- A brace that keeps a cart's rear axle from being pushed back or forward under the tub.
- Datum: the axle's centre line at the cart's mid-plane.
- Lower end: on the 15.875 mm axle, between the axle support's outer face, 130 mm left of the middle, and a wheel spacer that starts at 133.9 mm.
- Upper end: against the tub's flat underside, 156 mm above the axle, held by an M8 bolt 205.5 mm ahead of the axle and 63 mm left of the middle.
- Load: 470 N along the line between the two ends, either way, when the wheel hits a kerb. No permanent set at 1.5 times.
- Mud and rain.
- 30,000 a year, plus as many mirrored.

Both ends are flat faces, one upright and one level, so a folded strip does it all: an eye, a slanting web and a foot. It is stamped from 3.42 mm S355, 27 mm wide; that thickness fits the 3.9 mm gap on the axle.

The strip climbs forward at 40° and leans inward 23°, with a bend at each end of the web. Bends have an inside radius of one thickness.

A bent brace is loaded off its own line. The foot's bolt is only 13 mm from the upper bend, which keeps that lever to about 15 mm. Bending is then 470 × 15/53 mm³ = 133 MPa, or 200 MPa at 1.5 times, against 355 MPa.

The eye has a 16.5 mm hole and the foot a 9 mm one, with play for the coat and for assembly. Both ends are rounded.

The model, in CadQuery:

```python
"""Left strut. The origin is on the cart's mid-plane, 135 mm ahead of the axle and 170 mm above it; x runs rearward, y to the right, z up."""

from math import cos, radians, sin, tan
import cadquery as cq

FLOOR = -14  # underside of the tub
REAR_X, REAR_Z = 135, -170  # rear axle
M8_WIDE = 9
ARCH = 20
PIVOT_HOLE = 16.5
STRUT_T, STRUT_W, STRUT_ANGLE, STRUT_LEAN, STRUT_EYE, STRUT_FOOT = 3.42, 27, 40, 23, 30, 13  # the bolt stands close to the bend, which keeps the bar near its line of force
REAR_LEG_Y = 120
FRONT_LEG_Y = REAR_LEG_Y + STRUT_T
LEG_FACE = FRONT_LEG_Y + ARCH / 2  # outside of the strut's eye


def turn(angle):
    """A turn about the x axis."""
    return cq.Location((0, 0, 0), (1, 0, 0), angle)


def fold(plane, x0, x1, y, angle, t):
    """A bend of one thickness inside radius at y on a sheet's plane, and the plane that follows it."""
    hinge = plane * cq.Location((0, y, 2 * t))
    bend = (
        cq.Workplane(cq.Plane(hinge * turn(90)))
        .moveTo((x0 + x1) / 2, -1.5 * t)
        .rect(abs(x1 - x0), t)
        .revolve(angle, (0, 0, 0), (1, 0, 0))
    )
    return bend, hinge * turn(angle) * cq.Location((0, 0, -2 * t))


def strut_flats():
    """Eye, web and foot: one slanted bar, each length on its own plane. The axle is the eye's origin."""
    web = (FLOOR - REAR_Z - STRUT_EYE - 2 * STRUT_T) / cos(radians(STRUT_LEAN))
    run, half = 1 / tan(radians(STRUT_ANGLE)), STRUT_W / 2 / sin(radians(STRUT_ANGLE))
    x1 = -STRUT_EYE * run
    x2 = x1 - web * run
    bolt = (x2 - STRUT_FOOT * run, STRUT_FOOT)

    def nose(x, y, way):
        turns = (-STRUT_ANGLE + way * 45, -STRUT_ANGLE - way * 45)
        return [(x + way * STRUT_W / 2 ** 0.5 * cos(radians(a)), y + way * STRUT_W / 2 ** 0.5 * sin(radians(a))) for a in turns]

    eye = [(x1 - half, STRUT_EYE), *nose(0, 0, 1)[::-1], (x1 + half, STRUT_EYE)]
    middle = [(x1 - half, 0), (x1 + half, 0), (x2 + half, web), (x2 - half, web)]
    return eye, middle, [(x2 + half, 0), *nose(*bolt, -1), (x2 - half, 0)], bolt


eye, middle, foot, bolt = strut_flats()

# The right strut's two bends, and the planes of its eye, web and foot.
eye_plane = cq.Location((REAR_X, LEG_FACE, REAR_Z), (1, 0, 0), 90)
lower, web_plane = fold(eye_plane, middle[0][0], middle[1][0], STRUT_EYE, STRUT_LEAN, STRUT_T)
upper, foot_plane = fold(web_plane, middle[2][0], middle[3][0], middle[2][1], 90 - STRUT_LEAN, STRUT_T)

eye_sketch = (
    cq.Sketch()
    .polygon([*eye, eye[0]])
    .vertices("not >Y")
    .fillet(STRUT_W / 2 - 1)
    .reset()
    .push([(0, 0)])
    .circle(PIVOT_HOLE / 2, mode="s")
    .reset()
)
foot_sketch = (
    cq.Sketch()
    .polygon([*foot, foot[0]])
    .vertices("not <Y")
    .fillet(STRUT_W / 2 - 1)
    .reset()
    .push([bolt])
    .circle(M8_WIDE / 2, mode="s")
    .reset()
)

strut = (
    cq.Workplane(cq.Plane(web_plane))
    .polyline(middle)
    .close()
    .extrude(STRUT_T)
    .union(lower)
    .union(upper)
    .union(cq.Workplane(cq.Plane(eye_plane)).placeSketch(eye_sketch).extrude(STRUT_T))
    .union(cq.Workplane(cq.Plane(foot_plane)).placeSketch(foot_sketch).extrude(STRUT_T))
)

# The left strut mirrors the right one.
result = strut.mirror("XZ")
```
